- Holds a cam and two sliding latch arms in a well of a box door, guides the arms, and carries the door on a port key. 200,000 a year.
- Datum: cam axis at the door's face; depths count inward, y along the arms. The well's floor is 22 deep.
- Key: a T-head 13.5 x 5 enters upright, turns 90 degrees behind the cover and pulls outward with 20 N.
- Cam: radius 34, its socket's top 2.7 deep. Two spring teeth at its foot, reaching radius 36.1, need a catch at each end of a 90 degree turn; the key may leave it 8 degrees short.
- Arms: 26 wide, fronts 6.3 deep, sliding 9.5 along ±y. Each has a tongue 8.8 wide, whose end rises to 5.1 deep and lies at y ±121 when latched.
- Door hooks: at x ±15.8, y ±74, ±102 and ±128, 3 long, with undersides 17 deep. End walls at y ±141 have windows at x ±14.5, also 17 deep.
- Door pins: four on the well's floor at x ±31.5, y ±42, 3 in diameter and 2.5 high. The slanted edges of the wings fit between them and so place the cover round the cam.
- It must come off again without tools. No metal; washed; 70 °C.

The turned key head bears on the cover's back, so the middle matters most. 20 N over the 70 mm span above the cam gives 350 N mm. A disc 40 mm wide and 2.5 mm thick round the key slot keeps that to about 10 MPa. The slot is 5.8 mm wide, so the 13.5 mm head overlaps it by nearly 4 mm a side.

Two side walls, 26.6 mm apart, guide the arms with 0.3 mm of play a side. Bridges between the walls keep the arms in, and gaps between the bridges leave the arms open.

Twelve side barbs catch 0.5 mm under the door's hooks, and four on springy end legs enter the end walls. Pinching the walls and pressing the end barbs frees one end at a time.

Notches 8 degrees long in the ring round the cam take its teeth even when the key stops short.

Injection moulding in PC forms barbs, notches and guides together. The mould halves meet in the windows.

CAD program (build123d, mm):

```python
"""Latch cover. Bridges over cam and arms on two side walls, with wings of eight-sided outline round the cam."""

from math import radians, tan
from build123d import *

DRAFT = 0.6
PLAY = 0.3
KEY_SLOT = (14.2, 5.4)
FLOOR = 22
TURN = 90
DETENT, CATCH = 58, 0.8  # the tooth's angle, and how deep it drops into the cover's ring
KEY_LAG = 8  # a narrow key leaves the cam up to so many degrees short of its stop, so the notches are that long
ARM_W = 26
ARM_Z = 6.3
TONGUE = (96, 107, 121)  # root, step and end of the arm's tongue
GUIDE_Z = ARM_Z - 0.05  # under load the arm bears on the cover, so most of its play lies behind it
COVER_T, COVER_END, RING_R, BOSS_R, WAIST = 2.5, 140.2, 35.3, 20, (24, 60)
BARB_Z, LEG, LEG_GAP = 17, 3, 5  # depth of the cover's barbs; the snap legs at its ends
BRIDGES = [(-60, 60), (69, 80), (120, COVER_END)]
WINGS = [(20, -60), (38, -26), (38, 26), (20, 60)]
WINDOWS, END_WINDOW, DIMPLES = (20.5, 85), 127, (54, 135)
FEET = (65, 92, 118)
FOOT = (44, 12)
HOOKS = (74, 102, 128)
HOOK_X = 15.8
HOOK_BITE = 0.5
COVER_X = ARM_W / 2 + PLAY
SIDES = (1, -1)
STAND = (Align.CENTER, Align.CENTER, Align.MIN)


def both(points):
    """A half outline and its mirror image across x = 0."""
    return points + [(-x, y) for x, y in reversed(points) if x]


def four(x, y):
    return [(i * x, j * y) for i in SIDES for j in SIDES]


def frustum(start, end):
    """A drafted block between two level rectangles, each (x0, x1, y0, y1, z)."""
    (x0, x1, y0, y1, z0), (u0, u1, v0, v1, z1) = sorted([(*sorted(r[:2]), *sorted(r[2:4]), r[4]) for r in (start, end)], key=lambda r: r[4])
    with BuildPart() as part:
        with Locations(Pos(x0, y1, z0) * Rot(X=90)):
            add(Solid.make_wedge(x1 - x0, z1 - z0, y1 - y0, u0 - x0, y1 - v1, u1 - x0, y1 - v0))
    return part.part


def block(x0, x1, y0, y1, z0, z1, draft=1):
    """A rib, boss or pocket that narrows from z0 to z1."""
    d = abs(z1 - z0) * tan(radians(draft))
    (x0, x1), (y0, y1) = sorted((x0, x1)), sorted((y0, y1))
    return frustum((x0, x1, y0, y1, z0), (x0 + d, x1 - d, y0 + d, y1 - d, z1))


def bump(grow, longer=0):
    """The detent's tooth, or its notch: a 45 degree flank holds the cam latched; a 25 degree flank leads when the leaf's free end does."""
    tip, half = RING_R + CATCH + grow, 0.2 + grow + longer / 2
    with BuildSketch() as sketch:
        Polygon((tip - 3, -half - 3), (tip, -half), (tip, half), (tip - 2.6, half + 2.6 / tan(radians(25))), align=None)
    return sketch.sketch


def cover_channel():
    return block(-COVER_X - 0.15, COVER_X + 0.15, -COVER_END - 5, COVER_END + 5, -FLOOR, -GUIDE_Z, DRAFT)


def cover_gaps():
    """Where the arms lie open between the cover's bridges."""
    return [block(-20, 20, s * y0, s * y1, 0, -GUIDE_Z - 1, 2) for (_, y0), (y1, _) in zip(BRIDGES, BRIDGES[1:]) for s in SIDES]


w, guide = COVER_X + 2, -GUIDE_Z
with BuildPart() as part:
    add(block(-w - 0.25, w + 0.25, -COVER_END - 0.25, COVER_END + 0.25, -FLOOR, 0, DRAFT))
    with BuildSketch(Plane.XY.offset(-FLOOR)):
        Polygon(*both(WINGS), align=None)
        with Locations(*[(0, s * y) for y in FEET for s in SIDES]):
            Rectangle(*FOOT)
    extrude(amount=COVER_T, dir=(0, 0, 1))
    add([cover_channel(), *cover_gaps()], mode=Mode.SUBTRACT)
    for s in SIDES:
        for y0, y1 in BRIDGES[s < 0:]:
            add(block(-COVER_X + 0.05, COVER_X - 0.05, s * (y0 + 2), s * (y1 - 2), guide - 1, -COVER_T), mode=Mode.SUBTRACT)
        add(block(-20, 20, s * (COVER_END - LEG - LEG_GAP), s * (COVER_END - LEG), -FLOOR, guide + 1, DRAFT), mode=Mode.SUBTRACT)  # frees the snap legs
        add(block(-6, 6, s * (TONGUE[2] - 3), s * (TONGUE[2] + 3), guide - 1, -COVER_T), mode=Mode.SUBTRACT)  # room for the arm's tongue
    with Locations((0, 0, -FLOOR)):
        Cone(RING_R, RING_R - 0.2, FLOOR - COVER_T, align=STAND, mode=Mode.SUBTRACT)
    with BuildSketch(Plane.XY.offset(-FLOOR)):
        for angle in (DETENT - KEY_LAG / 2, DETENT - TURN + KEY_LAG / 2):
            with PolarLocations(0, 2, angle):
                add(bump(0.1, RING_R * radians(KEY_LAG)))
    extrude(amount=COVER_T, mode=Mode.SUBTRACT)
    with BuildSketch():  # waist and windows
        Rectangle(2 * RING_R, WAIST[1])
        Rectangle(*WAIST, mode=Mode.SUBTRACT)
        with GridLocations(*WINDOWS, 2, 2):
            Rectangle(5.5, 13)
    extrude(amount=-COVER_T, mode=Mode.SUBTRACT)
    with BuildSketch():
        Circle(BOSS_R)
    extrude(amount=-COVER_T)
    with BuildSketch():  # key slot and end windows
        RectangleRounded(KEY_SLOT[1] + 0.4, KEY_SLOT[0] + 1.5, 1)
        with PolarLocations(END_WINDOW, 2, 90):
            Trapezoid(13, 6, 65, rotation=-90)
    extrude(amount=-COVER_T, mode=Mode.SUBTRACT)
    with Locations(*[(0, s * y, 2.4) for y in DIMPLES for s in SIDES]):
        Sphere(3.2, mode=Mode.SUBTRACT)
    for s, y in [p for y in HOOKS for p in four(1, y)]:  # side barbs
        with BuildSketch(Plane.XZ.offset(-y)):
            Polygon(*[(s * (HOOK_X + u), -BARB_Z - v) for u, v in ((-1, 0), (HOOK_BITE, 0), (HOOK_BITE, 0.7), (-0.35, 3.1), (-1, 3.1))], align=None)
        extrude(amount=2.5, both=True)
    for x, s in four(COVER_X + 1.2, 1):  # end barbs
        with BuildSketch(Plane.YZ.offset(x)):
            Polygon(*[(s * (COVER_END + u), -BARB_Z - v) for u, v in ((-1, 0), (1.3, 0), (1.3, 1), (0.2, 4.3), (-1, 4.3))], align=None)
        extrude(amount=0.9, both=True)

result = part.part
```
